- Holds one end of a cable loop clear of a robot's shoulder joint, so that the loop can follow the swinging arm.
- Fixed to an upright machined face with two M6 threads, one 26 mm above the other. Datum: the lower thread.
- At the far end a P-clip for a 20 mm cable bundle lies on a level surface 26 mm below the datum. Its M6 screw stands 174 mm out from the face, and the clip's own leg is 2 mm thick.
- Load at the clip: allow 100 N for the loop's weight and drag.
- Room: the swinging arm comes down to 68 mm above the datum, and a fixed rim lies 38 mm below it.
- Indoors, 50 a year.

An angle bent from flat steel does this in one piece. I cut it from 6 mm S235 by laser, 44 mm wide, and bend it once with a 6 mm inner radius.

The upright leg has two 6.6 mm holes for the screws. Its weakest section is at the lower hole, where 37.4 mm of width remains. There 100 N at a lever of 171 mm gives 76 MPa. In 3 mm sheet it would be about 305 MPa, more than this steel's yield.

The level leg runs 186 mm out, 12 mm past the clip's screw. Its thickness also gives the M6 thread 6 mm, so the clip needs no loose nut under it. The thread is tapped right through.

The bar's top stands 38 mm above the datum, 30 mm below the arm's sweep, and its underside clears the rim by 6 mm. It is zinc-plated.

The model, in CadQuery:

```python
"""Loop bar. The datum, the lower thread in the upright face, lies at x -60, y 112, z 372; y points out from the face and z up."""

import cadquery as cq

CLEAR = {3: 3.4, 4: 4.5, 5: 5.5, 6: 6.6, 8: 9, 10: 11, 12: 13.5, 16: 17.5, 20: 22}

WEB_Y = 112
LOOP_BAR_TAPS = [(-60, 372), (-60, 398)]  # x, z of the M6 threads in the upright face
LOOP_CLIP_TAP = (-60, 286)  # x, y of the M6 thread in the bar
LOOP_CLIP_LEVEL = 346

LOW, HIGH = -82, -38
THICK = 6
RADIUS = 6  # inside of the bend
TOP, END = 410, 298

inner_y = WEB_Y + THICK
under = LOOP_CLIP_LEVEL - THICK
bend_y = inner_y + RADIUS
bend_z = LOOP_CLIP_LEVEL + RADIUS

# the bent strip
bar = (
    cq.Workplane("YZ", origin=(LOW, 0, 0))
    .moveTo(WEB_Y, TOP)
    .lineTo(WEB_Y, bend_z)
    .tangentArcPoint((bend_y, under), relative=False)
    .lineTo(END, under)
    .lineTo(END, LOOP_CLIP_LEVEL)
    .lineTo(bend_y, LOOP_CLIP_LEVEL)
    .tangentArcPoint((inner_y, bend_z), relative=False)
    .lineTo(inner_y, TOP)
    .close()
    .extrude(HIGH - LOW)
)

# the clearance holes that lie on the tapped holes
bar = (
    bar.copyWorkplane(cq.Workplane("XZ", origin=(0, WEB_Y, 0)))
    .pushPoints(LOOP_BAR_TAPS)
    .hole(CLEAR[6], THICK)
)

# the thread for the loop clip
bar = (
    bar.copyWorkplane(cq.Workplane("XY", origin=(0, 0, LOOP_CLIP_LEVEL)))
    .pushPoints([LOOP_CLIP_TAP])
    .hole(6, THICK)
)

result = bar
```
